A ball screw's fixed end needs a support that holds its bearings, its motor and the ends of its covers. From the screw's axis, the base's top lies 38 mm below, the top cover 19 mm above and the side covers 35 mm to each side. The motor's face is 22 mm behind the face toward the carriage. Two angular contact bearings, 10 x 26 x 8 mm, go in from the carriage side under a 36 mm square clamping ring with M3 screws at 13 mm each way. A 14 mm collar turns behind them. The motor, whose rotor sits on the screw's own shaft, has a 34 mm bore and M4 screws at 28 mm across and 13 mm up and down. Midway along, the base offers M5 screws at 9.5 mm and 4 mm dowels at 18.5 mm to each side, one of them a diamond pin; the covers have M4 screws 22 mm below the axis and M3 screws 16 mm to each side. Two M4 bumpers sit 27.5 mm to each side. Peak thrust is 1,080 N; 20 a year.

The bearing seat and the motor's centring must share one axis, since the rotor sits on the screw's shaft and the stator in the motor's housing. I put both in one milled block of 6061, 70 mm wide, 57 mm high and 22 mm long.

The bearing seat is 26 mm in diameter and ends at a shoulder with a 21 mm bore. Peak thrust on that shoulder is 1,080 / (pi/4 x (26² - 21²)) = 6 MPa. The bore clears the 14 mm collar by 3.5 mm all round. On the motor side a 34 mm spigot, 3 mm long and 0.03 mm under size, centres the housing.

Across the middle, the carriage-side face is cut back by 0.7 mm. The bearings therefore stand proud, and the ring presses on them and never on the block. Without this, a pair at the narrow end of its tolerance would stay loose.

All threads are blind. The seat and the spigot are cut from opposite faces, so their alignment depends on careful re-clamping; the foot is milled last.

CAD program (FreeCAD, mm):

```python
"""Bearing block. x = 0 is its face toward the carriage, and +x points to the carriage; z = 0 is the underside of the stage's base, 50 mm below the screw's axis."""

import FreeCAD as App
import Part
from FreeCAD import Vector

PITCH = {3: 0.5, 4: 0.7, 5: 0.8, 6: 1, 8: 1.25, 10: 1.5, 16: 2}
LEAD_IN = 0.5  # on seats and pilots
DOWEL_LEAD_IN = 0.3
STAGE_W, STAGE_BASE_T, SCREW_Z, BLOCK_TOP = 70, 12, 50, 69
FIXED_BEARING = (10, 26, 8)
BLOCK_L = 22
BLOCK_SPIGOT = 34
SPIGOT_L = 3
SHOULDER_D = 21
PILOT_PLAY = 0.03
BLOCK_SCREW_Y, BLOCK_DOWEL_Y, SIDE_SCREW_Z, TOP_SCREW_Y, BUMPER_Y = 9.5, 18.5, 28, 16, 27.5
RING_RELIEF = 0.7  # the ring bears on the bearings, never on the block
RING = 36
RING_HOLES = [(y, z) for y in (-13, 13) for z in (-13, 13)]
MOTOR_SCREWS = [(y, z) for y in (-28, 28) for z in (-13, 13)]
UP = Vector(0, 0, 1)
DOWN = Vector(0, 0, -1)
RIGHT = Vector(1, 0, 0)
LEFT = Vector(-1, 0, 0)


def block(x, y, z):
    """A box between two values on each axis."""
    corner = Vector(min(x), min(y), min(z))
    return Part.makeBox(abs(x[1] - x[0]), abs(y[1] - y[0]), abs(z[1] - z[0]), corner)


def about(size, middle=0):
    return middle - size / 2, middle + size / 2


def holes(shape, points, d, depth, way=UP):
    """Round holes that go in at the points of a face which looks the given way."""
    for p in points:
        shape = shape.cut(Part.makeCylinder(d / 2, depth, Vector(*p), way * -1))
    return shape


def blind_taps(shape, points, d, depth, way=UP):
    """Blind threads, drilled three pitches deeper."""
    shape = holes(shape, points, round(d - PITCH[d] + 0.01, 1), depth + 3 * PITCH[d], way)
    return holes(shape, points, d, depth, way)


def dowel_holes(shape, points, d, depth, way=UP, blind=True):
    """Reamed holes with a lead-in; blind ones are drilled a little deeper."""
    shape = holes(shape, points, d - 0.2, depth + int(blind), way)
    shape = holes(shape, points, d, depth, way)
    for p in points:
        shape = lead_in(shape, p, d, way, DOWEL_LEAD_IN)
    return shape


def lead_in(shape, point, d, way=UP, size=LEAD_IN):
    return shape.cut(Part.makeCone(d / 2 + size, d / 2, size, Vector(*point), way * -1))


def pilot(point, d, way):
    """A spigot that centres in a bore of diameter d."""
    r = (d - PILOT_PLAY) / 2
    straight = SPIGOT_L - LEAD_IN
    base = Vector(*point)
    spigot = Part.makeCylinder(r, straight, base, way)
    return spigot.fuse(Part.makeCone(r, r - LEAD_IN, LEAD_IN, base + way * straight, way))


def round_screw(x, points):
    """Points about the screw's axis, on the face across it at x."""
    return [(x, y, SCREW_Z + z) for y, z in points]


def support_block(length, inward):
    """A block from x = 0 that stands on the stage's base, carries the covers and has bumpers on its inward face."""
    middle = -inward.x * length / 2
    support = block((0, 2 * middle), about(STAGE_W), (STAGE_BASE_T, BLOCK_TOP))
    support = blind_taps(support, [(middle, j * BLOCK_SCREW_Y, STAGE_BASE_T) for j in (-1, 1)], 5, 12, DOWN)
    support = dowel_holes(support, [(middle, j * BLOCK_DOWEL_Y, STAGE_BASE_T) for j in (-1, 1)], 4, 8, DOWN)
    for j in (-1, 1):
        support = blind_taps(support, [(middle, j * STAGE_W / 2, SIDE_SCREW_Z)], 4, 7, Vector(0, j, 0))
    support = blind_taps(support, [(middle, j * TOP_SCREW_Y, BLOCK_TOP) for j in (-1, 1)], 3, 5)
    return blind_taps(support, round_screw(0, [(j * BUMPER_Y, 0) for j in (-1, 1)]), 4, 8, inward)


axis = round_screw(0, [(0, 0)])
part = support_block(BLOCK_L, RIGHT)
part = part.fuse(pilot((-BLOCK_L, 0, SCREW_Z), BLOCK_SPIGOT, LEFT)).removeSplitter()  # for the motor housing
part = holes(part, axis, SHOULDER_D, BLOCK_L + SPIGOT_L, RIGHT)
part = holes(part, axis, FIXED_BEARING[1], 2 * FIXED_BEARING[2], RIGHT)
part = part.cut(block((-RING_RELIEF, 0), about(RING + 2), (STAGE_BASE_T, BLOCK_TOP)))
part = lead_in(part, (-RING_RELIEF, 0, SCREW_Z), FIXED_BEARING[1], RIGHT)
part = blind_taps(part, round_screw(-RING_RELIEF, RING_HOLES), 3, 6, RIGHT)
part = blind_taps(part, round_screw(-BLOCK_L, MOTOR_SCREWS), 4, 11, LEFT)

result = part
Part.show(result)
```
